A one-way air valve is a leather flap, 120 x 42 mm and 0.5 mm thick, lying over four 16 mm holes in a wooden wall; the hole centres are 27 mm from the flap's fixed edge, 13 and 39 mm either side of the middle. The part wanted clamps that fixed edge and stops the flap from folding back, while letting through at least as much air as the holes do. It takes two 3 x 16 mm countersunk screws, 6 mm from the fixed edge and 80 mm apart, which should enter the wall by about 6 mm, and nothing may stand more than 11 mm off the wall. Each instrument has two such valves, so 1,200 are made a year.

One bevelled strip of mahogany can be both clamp and stop. The first 12 mm is flat and grips the leather, which leaves a 7 mm sealing lap before the holes. From there the underside rises at 18.5 degrees.

A rise of 11° would look like enough. At the free edge the flap could lift 30 x tan 11° = 5.8 mm. The front opening would be 120 x 5.8 = 700 mm², and the two triangular sides would add about 175 mm². Together they exceed the holes' 804 mm², but the air meets a narrower place first. Close round the row of holes the flap would stand at most 23 x tan 11° = 4.5 mm off the wall. That gives 78 x 4.5 = 350 mm² along the front and about 140 mm² round the two ends, 490 mm² in all, or only about 60% of the holes' area.

At 18.5° the flap stands up to 23 x tan 18.5° = 7.7 mm off the wall there. That gives 78 x 7.7 = 600 mm² along the front and about 240 mm² round the two ends, 840 mm² in all, which is more than the holes have.

At the flap's free edge so steep an underside would be 30 x tan 18.5° = 10 mm up, with no room for wood above it. The strip therefore ends 35 mm from the fixed edge, level with the holes' far rims. The flap's last 7 mm stand free beyond it, up to 10.5 mm off the wall.

The strip is 10 mm high, which leaves 2.3 mm of wood at its front edge and, with the leather under it, stays within the room. It also lets the 16 mm screws enter the wall by 5.7 mm. Their 3.2 mm holes are countersunk to 6.2 mm so that the heads lie flush. The constant section is planed in lengths, sawn to 120 mm and drilled.

CAD program (OpenSCAD, mm):

```openscad
// Flap guard.

$fn = 96;

CLEAR_D = 3.2;
SINK_D = 6.2;
FLAP_L = 120;
FLAP_FIXED = 12;
FLAP_LIFT = 18.5;  // gives the air more room close round the holes than they have themselves
GUARD_T = 10;
GUARD_W = 35;  // ends level with the holes' far rims; the flap reaches 7 further
GUARD_SCREWS = [for (x = [-40, 40]) [x, -FLAP_FIXED / 2]];

GUARD_SECTION = [
    [0, 0],
    [0, GUARD_T],
    [-GUARD_W, GUARD_T],
    [-GUARD_W, (GUARD_W - FLAP_FIXED) * tan(FLAP_LIFT)],
    [-FLAP_FIXED, 0]
];

eps = 0.01;

// Screw hole with a 90 degree countersink, going down from z = 0
module screw_hole(depth) {
    translate([0, 0, -depth - eps])
        cylinder(h = depth + 2 * eps, d = CLEAR_D);
    translate([0, 0, -SINK_D / 2])
        cylinder(h = SINK_D / 2 + eps, r1 = 0, r2 = SINK_D / 2 + eps);
}

module guard() {
    difference() {
        rotate([90, 0, 90])
            linear_extrude(height = FLAP_L, center = true)
                polygon(GUARD_SECTION);
        for (p = GUARD_SCREWS)
            translate([p[0], p[1], GUARD_T])
                screw_hole(GUARD_T);
    }
}

guard();
```
